Anchor a 3.0 mm fibre cable in the rear of a two-part metal plug. A snag can pull it with 125 N, and twisting the cable must not twist the fibres. Eight coated fibres, 0.25 mm each, pass through in two rows of four; inside the plug they fan out at a slight angle.

Measure from the front of the housing's first pocket, in mm. That pocket is 1.78 long, 5.7 wide between flat sides, and 3.55 deep each way from the axis. Behind it is a wall 1.42 thick with a 4.2 round passage, in which two small ribs stand 3.94 apart. A rubber boot starts just behind the wall, with a 4.3 bore that narrows slowly.

The cable's aramid yarn and its jacket are both clamped by a thin metal ring that must fit inside the boot. The joint should also ground the part to the housing. Yearly need: 100,000.

Flat pocket sides suggest hexagon stock, so the part is turned from 5.5 mm brass bar. The bar's own flats, left on a 1.6 mm flange, stop rotation. The flange bears on about 12 mm² of wall: 125 / 12 = 10 MPa.

The 4.0 mm neck is slightly larger than the gap between the ribs, so they grip it and ground it.

Yarn and jacket get separate seats. The yarn takes the pull on a spigot 3.0 mm across and 4 mm long. The jacket goes over a stem 2.2 mm across and 3 mm long. Even if all the load reached the stem, its 2.0 mm² would see 61 MPa.

The fibre bundle measures about 1.0 mm across its corners and passes a 1.5 mm bore. At the flange the bore opens to 2.5 mm, so the fibres can fan out, and edges are broken by 0.1 mm at both ends.

The model, in CadQuery:

```python
"""Crimp body.

y runs toward the cable from the flange's front face, which lies 0.09 behind the front of the housing's pocket
when the play is shared evenly. The two flats that face along z lie between the pocket's flat sides.
"""

import cadquery as cq

CABLE_D = 3
FLANGE_AF = 5.5
FLANGE_T = 1.6
NECK_D = 4
NECK_L = 1.6
SPIGOT_L = 4
STEM_D, STEM_L, CRIMP_BORE, THROAT_D, THROAT_L = 2.2, 3, 1.5, 2.5, 2.6
EDGE_BREAK = 0.1


def turned(points):
    """A round piece along y, from its half section (radius, y)."""
    return cq.Workplane("XY").polyline(points).close().revolve(360, (0, 0, 0), (0, 1, 0))


neck, bore, throat, stem = FLANGE_T + NECK_L, CRIMP_BORE / 2, THROAT_D / 2, STEM_D / 2
tip = neck + SPIGOT_L + STEM_L
# the yarn is crimped on the spigot, and the jacket on the stem
body = turned([(throat, EDGE_BREAK), (throat + EDGE_BREAK, 0), (FLANGE_AF, 0), (FLANGE_AF, FLANGE_T), (NECK_D / 2, FLANGE_T), (NECK_D / 2, neck),
               (CABLE_D / 2, neck), (CABLE_D / 2, neck + SPIGOT_L), (stem, neck + SPIGOT_L), (stem, tip - EDGE_BREAK), (stem - EDGE_BREAK, tip),
               (bore + EDGE_BREAK, tip), (bore, tip - EDGE_BREAK), (bore, THROAT_L + 0.3), (throat, THROAT_L)])
# the pockets hold two flats, so that the cable cannot twist the fibres
hexagon = cq.Workplane("XZ").polygon(6, FLANGE_AF, circumscribed=True).extrude(-tip)

result = body.intersect(hexagon)
```
